- Quantity: one a year, for an indoor robot that follows people.
- Job: hold three infrared distance sensors, about 5 g each, and fix where they aim to within half a degree.
- Datum: middle of the card's upper front edge; y runs back along the card.
- The middles of the sensors' front faces lie at (0, −0.5), looking straight ahead, and at (±46.5, 6), turned 45° outward.
- Each sensor is 21.6 mm deep. Its rear 8.4 mm is a block 29.5 mm wide that stands 0.7 mm lower than the rest of its underside. The sensors are glued on.
- Two supports underneath have 3 mm pegs, 1.3 mm high, at (±44, 14), and are glued too.
- The card slopes down 25° toward the back from a front edge 16.75 mm above a flat deck, which it must not touch.

Aim is the hard requirement, and the sensors' own lowered backs can provide it. Each back drops into a window 29.7 × 8.6 mm. With 0.2 mm of play over 29.5 mm of width, a sensor can turn by 0.2 / 29.5 rad, or 0.4°. The card can also turn on its pegs, by 0.3 mm over the 88 mm between them, or 0.2°. Together that is 0.6°, more than the half degree allowed. So each sensor must be pressed back against the rear edge of its window while the glue sets, which takes out its 0.4° and leaves the card's 0.2°. Glue then only has to hold it, not align it.

Windows at 45° in a thin sheet are simple work for a small CNC router, which cuts all three in one setting and so keeps their angles true to each other. A 1 mm cutter leaves 0.5 mm radii in the windows' corners; file these square, or the sensors' backs will not drop in. Do not cut this sheet with a laser: ABS melts at the edge and gives off hydrogen cyanide. ABS sheet bonds well to plastic sensor cases.

At 1.5 mm the sheet is thicker than the 0.7 mm step, so the sensors do not reach through to the supports. The card measures 108 × 36 mm. That leaves at least 4 mm of material around every window, and the rear lower edge still clears the deck by about 0.2 mm. The peg holes are 3.3 mm, for easy fitting before the glue sets.

CAD program (CadQuery, mm):

```python
"""Sensor card."""

import cadquery as cq

SIDES = (1, -1)
CARD_W = 108
CARD_L = 36
CARD_T = 1.5
WEDGE_X = 44
WEDGE_PEG_D, WEDGE_PEG_AT, WEDGE_PLAY = 3, 14, 0.3
RANGER_ATS = [(46.5, 6, 45), (0, -0.5, 0), (-46.5, 6, -45)]
RANGER_W = 29.5
RANGER_L = 21.6
RANGER_BACK = 8.4
RANGER_PLAY = 0.2

card = (
    cq.Workplane("XY")
    .moveTo(0, CARD_L / 2)
    .rect(CARD_W, CARD_L)
    .extrude(-CARD_T)
    .edges("|Z")
    .fillet(2)
)

pegs = (
    cq.Workplane("XY")
    .pushPoints([(s * WEDGE_X, WEDGE_PEG_AT) for s in SIDES])
    .circle((WEDGE_PEG_D + WEDGE_PLAY) / 2)
    .extrude(-CARD_T)
)
card = card.cut(pegs)

ranger = (
    cq.Workplane("XY")
    .moveTo(0, RANGER_L - RANGER_BACK / 2)
    .rect(RANGER_W + RANGER_PLAY, RANGER_BACK + RANGER_PLAY)
    .extrude(-CARD_T)
)
for x, y, angle in RANGER_ATS:
    card = card.cut(ranger.rotate((0, 0, 0), (0, 0, 1), angle).translate((x, y, 0)))

result = card
```
